A terminal box on the robot's flank has to keep out jets of water, IP66. It needs a seal on both faces: one against the hull's machined pad, the other against a flat lid. One shape must serve both.

Each face of the box has a recess, centred on the box: 190 × 100 mm outside with 17 mm corners, 180 × 90 mm inside with 12 mm corners, and 2 mm deep. The screws pull metal onto metal, so the recess alone sets how far the seal is squeezed. The lid is only 4 mm thick and held at its corners, so the seal mustn't push hard. It has to stay in place while the box is held up against the hull. Outdoors, up to 40 °C. 240 a year.

A solid rubber ring would bow a thin lid that is held only at its corners. I use closed-cell EPDM sponge: it yields easily, and water doesn't soak through it.

The one free size is the thickness. At 3 mm in a 2 mm recess it is squeezed by a third, enough to take up a slightly bowed lid. The plan follows the recess: a closed ring 5 mm wide, 190 × 100 mm outside, with corners of 17 mm outside and 12 mm inside, so that its width stays even round the bends.

It is cut in one piece on a steel-rule die, so there is no joint to leak. The sheet is self-adhesive, which holds the ring in its recess while the box goes up.

The part in FreeCAD (millimetres):

```python
"""Chamber gasket."""

import FreeCAD as App
import Part
from FreeCAD import Vector

CHAMBER_L = 200
CHAMBER_W = 110
CHAMBER_WALL = 10
GASKET_W = 5
GASKET_T = 3


def chamber_block(less):
    """A gasket-thick block, smaller than the chamber by less on each side, with rounded corners."""
    length = CHAMBER_L - 2 * less
    width = CHAMBER_W - 2 * less
    block = Part.makeBox(length, width, GASKET_T, Vector(-length / 2, -width / 2, 0))
    corners = [e for e in block.Edges if e.BoundBox.ZLength > GASKET_T / 2]
    return block.makeFillet(CHAMBER_WALL + 12 - less, corners)


gasket = chamber_block(CHAMBER_WALL - GASKET_W).cut(chamber_block(CHAMBER_WALL))

result = gasket
Part.show(result)
```
